- Last gear of a walking toy's drive, and the sprung half of its overload clutch: it turns the hip shaft, and slips when a child holds the legs.
- Datum: shaft axis and the clutch disc's grooved face; plus is into the disc.
- Pinion: 10 teeth, module 0.5, 20 degrees, profile shift +0.3, acetal, 11.5 mm from the axis, from -2.2 to +2.0. Ratio 3.6:1.
- Clutch disc: acetal, 11.4 mm across, 1.6 thick, with six radial grooves 0.7 deep, 0.6 wide at the floor and 2.6 at the face, and 35 degree flanks. Its sleeve runs toward minus, 6.2 mm at the face and tapering 0.6 degrees a side.
- Spring: 10 mm outside, 0.8 wire, 13.6 N at 10.4 mm long; its far seat is at -12.2.
- Runs at 81 rpm and 35 mN m, slips at 70. Greased, indoors.
- 200,000 a year.

A ratio of 3.6 on 10 teeth asks for 36. The pinion's shift of +0.3 is answered by -0.3 here, which keeps the centres at 11.5 mm.

To slip, the gear must climb 0.7 mm out of the grooves and stay in mesh. It is 3.4 mm wide, and about 3.1 mm still engage when it is lifted. At 70 mN m the teeth carry 70/9 = 7.8 N.

The disc sinks into a 12 mm recess in the gear's face, whose floor carries six matching ridges. So clutch and teeth share one width. Behind it a hub lengthens the bearing on the sleeve to 6.3 mm, against tilting, and its 8.1 mm outside centres the spring. The bore tapers with the sleeve, with 0.12 mm of play.

It is moulded in nylon, which runs on the acetal pinion and sleeve as an unlike pair. Teeth and hub lie in the core, bore and ridges in the cavity.

The model, in CadQuery:

```python
"""Output gear, about the shaft's axis on Y. The brief's plus is -Y here, and its datum, the disc's grooved face, lies at y = -2.8."""

import math
import cadquery as cq

MODULE, BACKLASH, SHIFT = 0.5, 0.07, 0.3
OUTPUT_TEETH = 36
OUTPUT_T = 3.4
BEARING_PLAY = 0.12
OUTPUT_FACE = 1.0
OUTPUT_HUB = -3.5
SLEEVE_D = 6.2
SPRING_PILOT_D = 8.1
CLUTCH_T, CLUTCH_D, CLUTCH_RIDGES, CLUTCH_LIFT, CLUTCH_RAMP = 1.6, 11.4, 6, 0.7, 35.0
CLUTCH_FACE = OUTPUT_FACE + OUTPUT_T - CLUTCH_T
SLEEVE_DRAFT = 0.6


def revolved(profile):
    """A profile of (radius, height) revolved about the shaft's axis, with heights along -Y."""
    section = cq.Plane(origin=(0, 0, 0), xDir=(1, 0, 0), normal=(0, 0, -1))
    return cq.Workplane(section).polyline(profile).close().revolve(360, (0, 0), (0, 1))


def gear(teeth, shift, start, end):
    """An involute spur gear of 20 degrees, with a tooth on +x."""
    pitch, pressure = MODULE * teeth / 2, math.radians(20)
    base, root, tip = pitch * math.cos(pressure), pitch - MODULE * (1.25 - shift), pitch + MODULE * (1 + shift - 0.05)
    thickness = MODULE * (math.pi / 2 + 2 * shift * math.tan(pressure)) - BACKLASH / 2
    middle = base + 0.45 * (tip - base)

    def involute(angle):
        return math.tan(angle) - angle

    def at(r, side, k):
        """The point at radius r on one side of tooth k."""
        half = thickness / 2 / pitch + involute(pressure) - involute(math.acos(min(base / r, 1)))
        angle = 2 * math.pi * k / teeth + side * half
        return (r * math.cos(angle), r * math.sin(angle))

    outline = cq.Workplane("XZ").workplane(offset=start).moveTo(*at(root, 1, -1))
    for k in range(teeth):
        outline = (
            outline.lineTo(*at(root, -1, k))
            .lineTo(*at(base, -1, k))
            .threePointArc(at(middle, -1, k), at(tip, -1, k))
            .lineTo(*at(tip, 1, k))
            .threePointArc(at(middle, 1, k), at(base, 1, k))
        )
        if k < teeth - 1:
            outline = outline.lineTo(*at(root, 1, k))
    return outline.close().extrude(end - start)


def spring_pilot():
    bevel = 0.3
    top = SPRING_PILOT_D / 2 - (OUTPUT_FACE - OUTPUT_HUB) * math.tan(math.radians(0.5))
    return revolved([
        (0, OUTPUT_FACE),
        (SPRING_PILOT_D / 2, OUTPUT_FACE),
        (top, OUTPUT_HUB + bevel),
        (top - bevel, OUTPUT_HUB),
        (0, OUTPUT_HUB),
    ])


def clutch_ridge(start, end):
    """A radial ridge, whose ramps lift the gear against its spring at about 70 mN m."""
    foot = 0.3 + CLUTCH_LIFT / math.tan(math.radians(CLUTCH_RAMP))
    plane = cq.Plane(origin=(start, -CLUTCH_FACE, 0), xDir=(0, 0, 1), normal=(1, 0, 0))
    return (
        cq.Workplane(plane)
        .polyline([(-foot, 0), (foot, 0), (0.3, CLUTCH_LIFT), (-0.3, CLUTCH_LIFT)])
        .close()
        .extrude(end - start)
    )


def output_bore():
    r, taper = (SLEEVE_D + BEARING_PLAY) / 2, math.tan(math.radians(SLEEVE_DRAFT))
    return revolved([
        (0, CLUTCH_FACE),
        (r + 0.3, CLUTCH_FACE),
        (r, CLUTCH_FACE - 0.3),
        (r - (CLUTCH_FACE - 0.3 - OUTPUT_HUB) * taper, OUTPUT_HUB),
        (0, OUTPUT_HUB),
    ])


face = OUTPUT_FACE + OUTPUT_T
recess = cq.Workplane("XZ").workplane(offset=CLUTCH_FACE).circle((CLUTCH_D + 0.6) / 2).extrude(CLUTCH_T)
output = gear(OUTPUT_TEETH, -SHIFT, OUTPUT_FACE, face).union(spring_pilot()).cut(recess)

ridge = clutch_ridge(SLEEVE_D / 2 + 0.5, CLUTCH_D / 2 + 0.5)
for k in range(CLUTCH_RIDGES):
    output = output.union(ridge.rotate((0, 0, 0), (0, 1, 0), 360 * k / CLUTCH_RIDGES))

result = output.cut(output_bore())
```
